- Gives a hand something to hold on a drone's rotor while the propeller is unscrewed.
- It is clamped between the motor bell's flat hub, 29 mm across, and four 6 mm round posts that carry the propeller's fork.
- Four M3 screws pass through on a 23 mm circle; a 5.95 mm shaft end passes through the centre.
- The fixed motor skirt above is 84 mm across and ends 6.5 mm over the bell's hub face. Stay within that diameter.
- Cooling air must reach the motor from below.
- Carries 30 N of thrust and 1.2 N m through the clamped joint, at up to 1,900 rpm.
- Outdoors, in rain. 600 a year.

A flat wheel does all of this, so I cut it by laser from 2 mm 7075 and anodise it. The hard alloy suits a clamped joint and thin spokes that are gripped by hand.

The outside is 77 mm, inside the skirt's 84 mm but close enough to its edge for fingers to find the rim from below. The rim is 2.5 mm wide. Four spokes, 3 mm wide, join it to a 44 mm centre disc, and the windows between them are 14 mm deep radially, so air passes to the motor.

The centre disc covers the whole clamped area: the posts reach 23 + 6 = 29 mm across. The motor's torque puts 1,200 / (4 × 11.5) = 26 N on each screw, which is little for M3.

Holes are 3.4 mm for the screws and 6.3 mm for the shaft. The ring does not need to centre anything, because the shaft end does that for the fork below. Window corners have 2 mm radii.

CAD program (OpenSCAD, mm):

```openscad
// Grip ring.

$fn = 192;

CLEAR_3 = 3.4;
SHAFT_TIP_D = 6;
WHEEL_D = 77;
WHEEL_RIM = 2.5;
WHEEL_HUB_D = 44;
WHEEL_T = 2;
POST_PCD = 23;
CENTRE = [[0, 0]];

function on_circle(d, count = 4, start = 45) =
    [for (k = [0 : count - 1]) let (a = start + 360 * k / count) d / 2 * [cos(a), sin(a)]];

module pierce(points, d) {
    for (p = points)
        translate(p) circle(d = d);
}

module spoked_windows(inner_d, outer_d, count, spoke, corner) {
    offset(r = corner) offset(delta = -corner)
        difference() {
            circle(d = outer_d);
            circle(d = inner_d);
            for (k = [0 : count - 1])
                rotate(360 * k / count)
                    translate([0, -spoke / 2]) square([outer_d, spoke]);
        }
}

module wheel() {
    linear_extrude(WHEEL_T)
        difference() {
            circle(d = WHEEL_D);
            spoked_windows(WHEEL_HUB_D, WHEEL_D - 2 * WHEEL_RIM, 4, 3, 2);
            pierce(on_circle(POST_PCD), CLEAR_3);
            pierce(CENTRE, SHAFT_TIP_D + 0.3);
        }
}

wheel();
```
